- Moving half of a skateboard truck: carries the axle and turns as the rider leans.
- Datum: where the pivot axis (y) crosses the kingpin axis (z, toward its nut); x along the axle.
- Axle: steel, 245 mm long, at y = 19; 8.2 mm thick to x = ±85.5, then 7.94 mm. It must never turn or slide.
- Washers 12 mm across bear at x = ±89. Wheel lips start at x = ±82, with openings 50 mm wide narrowing to about 29 mm.
- Pivot cup: 11.2 mm bore, round floor centred at y = −45.9; lip at y = −39.
- Bushings: 24.5 mm across, end faces at z = ±3.
- Kingpin: 9.53 mm, plain up to z = 9. Turning must stop at 30° each way.
- Load: 500 N on one wheel at x = 107.5, square to the deck. The pivot axis leans 50° from the deck, so 500 N × cos 50° × 107.5 mm gives 35 Nm about y.
- Outdoors, visible.
- 40,000 a year.

The axle must be locked for good, so I cast the hanger round it, over a knurl, in aluminium A356 by gravity die. It is then T6 treated and polished. The die parts in the plane of the web, which contains both axle and pivot.

A round beam covers the axle, 17 mm thick in the middle and 14.5 mm at the ends, small enough for the wheels' openings. At x = 54, where keel and wings run out, 500 N gives 27 Nm, about 70 MPa in the aluminium alone. Inboard of that a keel reaches 16 mm deep toward the deck.

A ribbed shield with a 4.5 mm web joins the beam to an 11 mm ball-ended pivot. The bushing seats are 25 mm across with 2 mm lips and 6 mm of metal between them.

The eye is 11.5 mm at its waist and flares 30° on both faces. At full turn about 3 mm of each flank lies flat along the kingpin, ending 2.8 mm short of the thread.

The model, in CadQuery:

```python
"""Hanger. Parted in the plane of the web, which holds the axle and the pivot."""

from math import cos, radians, sin, tan
import cadquery as cq

STEER = 30
AXLE_D, AXLE_L, AXLE_Y, AXLE_THREAD_L = 7.94, 245, 19, 9  # 5/16-24 UNF, for 608 bearings
AXLE_WIRE, JOURNAL_L = 8.2, 28  # the ends are ground down from the wire
HANGER_W, BEAM_L, BEAM_D, BEAM_END_D, DRAFT = 178, 70, 17, 14.5, 3
SHIELD_W, SHIELD_WAIST, NOSE_W, NOSE_Y, RIM_H, RIM_W = 54, (25.5, -9), 17, -38.5, 7.5, 4.5
WEB_T, WING_X, WING_Y = 4.5, 54, -16
KEEL_H, KEEL_T, KEEL_TOP, KEEL_L = 16, 6, 54, 124
RING_D, RING_H, SEAT_D, SCOOP_D = 33, 5, 25, 39
SEAT_T, EYE_D = 6, 11.5  # the web between the bushings, and the waist of its flared eye
PIVOT_D, PIVOT_Y = 11, -46  # centre of the pivot's ball end
KINGPIN_D = 9.53
BLEND_R = 1.5


def shield(inset, z=0):
    """Plan of the hanger's shield, from the axle down to the nose."""
    right = [(SHIELD_W / 2 - inset, AXLE_Y), (SHIELD_WAIST[0] - inset, SHIELD_WAIST[1]), (NOSE_W / 2 - 0.7 * inset, NOSE_Y + inset)]
    left = [(-x, y) for x, y in reversed(right)]
    plan = cq.Sketch().arc(*right).segment(right[2], left[0]).arc(*left).close().assemble()
    return plan.vertices("<Y").fillet(5).moved(cq.Location((0, 0, z)))


def hanger_beam():
    """The round beam over the axle, thickest in the middle; its ends bear on the speed washers only."""
    end, r = HANGER_W / 2, BEAM_END_D / 2
    return (
        cq.Workplane("XY", origin=(0, AXLE_Y, 0))
        .polyline([(-end, 0), (end, 0), (end, r - 1), (end - 1, r), (BEAM_L / 2, BEAM_D / 2), (-BEAM_L / 2, BEAM_D / 2), (1 - end, r), (-end, r - 1)])
        .close()
        .revolve(360, (0, 0), (1, 0))
    )


def make_axle():
    """The knurl that keys its middle in the hanger is drawn plain."""
    plane = cq.Workplane("YZ", origin=(0, AXLE_Y, 0))
    wire = plane.circle(AXLE_WIRE / 2).extrude(AXLE_L / 2 - AXLE_THREAD_L - JOURNAL_L, both=True)
    axle = plane.circle(AXLE_D / 2).extrude(AXLE_L / 2, both=True)
    return axle.faces("<X or >X").edges().chamfer(0.7).union(wire)


hanger = cq.Workplane("XY").placeSketch(shield(0), shield(0.5, RIM_H)).loft()
pocket = cq.Workplane("XY").placeSketch(shield(RIM_W + 1.5, WEB_T / 2), shield(RIM_W, RIM_H)).loft()
hanger = hanger.cut(pocket)
hanger = (
    hanger.edges()
    .filter(lambda e: e.Center().y < AXLE_Y - 1 and e.BoundingBox().zmin > 1 and e.BoundingBox().zlen < 0.1)
    .fillet(BLEND_R)
)

# wings
wing = (
    cq.Workplane("XY")
    .polyline([(WING_X, AXLE_Y - 8), (WING_X, AXLE_Y), (SHIELD_WAIST[0] - 1, AXLE_Y), (SHIELD_WAIST[0] - 4, WING_Y)])
    .close()
    .extrude(WEB_T / 2, taper=2 * DRAFT)
)
hanger = hanger.union(wing).union(wing.mirror("YZ"))
# the long edges where the wings meet the shield's wall
hanger = (
    hanger.edges()
    .filter(lambda e: e.BoundingBox().zmin > 1 and e.Center().z < 3 and e.Length() > 20 and 22 < abs(e.Center().x) < 30)
    .fillet(BLEND_R)
)

ring = cq.Workplane(obj=cq.Solid.makeCone(RING_D / 2 + 1, RING_D / 2 - 1, RING_H)).faces(">Z").edges().fillet(1)
hanger = hanger.union(ring).mirror("XY", union=True)
hanger = hanger.union(hanger_beam())

# keel on the deck side
keel = [
    cq.Sketch().rect(*size).vertices().fillet(BLEND_R).moved(cq.Location((0, AXLE_Y, z)))
    for z, size in ((-BEAM_END_D / 2 + 1, (KEEL_L, KEEL_T)), (-KEEL_H, (KEEL_TOP, KEEL_T - 2)))
]
hanger = hanger.union(cq.Workplane("XY").placeSketch(*keel).loft())

# pivot with its ball end
r = PIVOT_D / 2
pivot = (
    cq.Workplane("XY", origin=(0, PIVOT_Y, 0))
    .moveTo(0, -r)
    .threePointArc((r * cos(radians(45)), -r * sin(radians(45))), (r, 0))
    .lineTo(r, NOSE_Y - PIVOT_Y + 2)
    .lineTo(0, NOSE_Y - PIVOT_Y + 2)
    .close()
    .revolve(360, (0, 0), (0, 1))
)
hanger = hanger.union(pivot)

# bushing seats, and the eye: if the bushings are overcome, its flanks lie along the kingpin's plain shank
root, flare = KINGPIN_D / 2 / cos(radians(STEER)), tan(radians(STEER))
eye = [(EYE_D / 2, (EYE_D / 2 - root) / flare), (root + flare * SEAT_T / 2, SEAT_T / 2)]
seat = eye + [(SEAT_D / 2, SEAT_T / 2), (SEAT_D / 2 + 1, RING_H + 0.3)]
upper = seat + [(SCOOP_D / 2, RIM_H + 1.5), (0, RIM_H + 1.5)]
lower = seat + [(SEAT_D / 2 + 2.5, RIM_H + 1.5), (0, RIM_H + 1.5)]
seats = (
    cq.Workplane("XZ")
    .polyline(upper + [(x, -z) for x, z in reversed(lower)])
    .close()
    .revolve(360, (0, 0), (0, 1))
)
hanger = hanger.cut(seats).cut(make_axle())

result = hanger
```
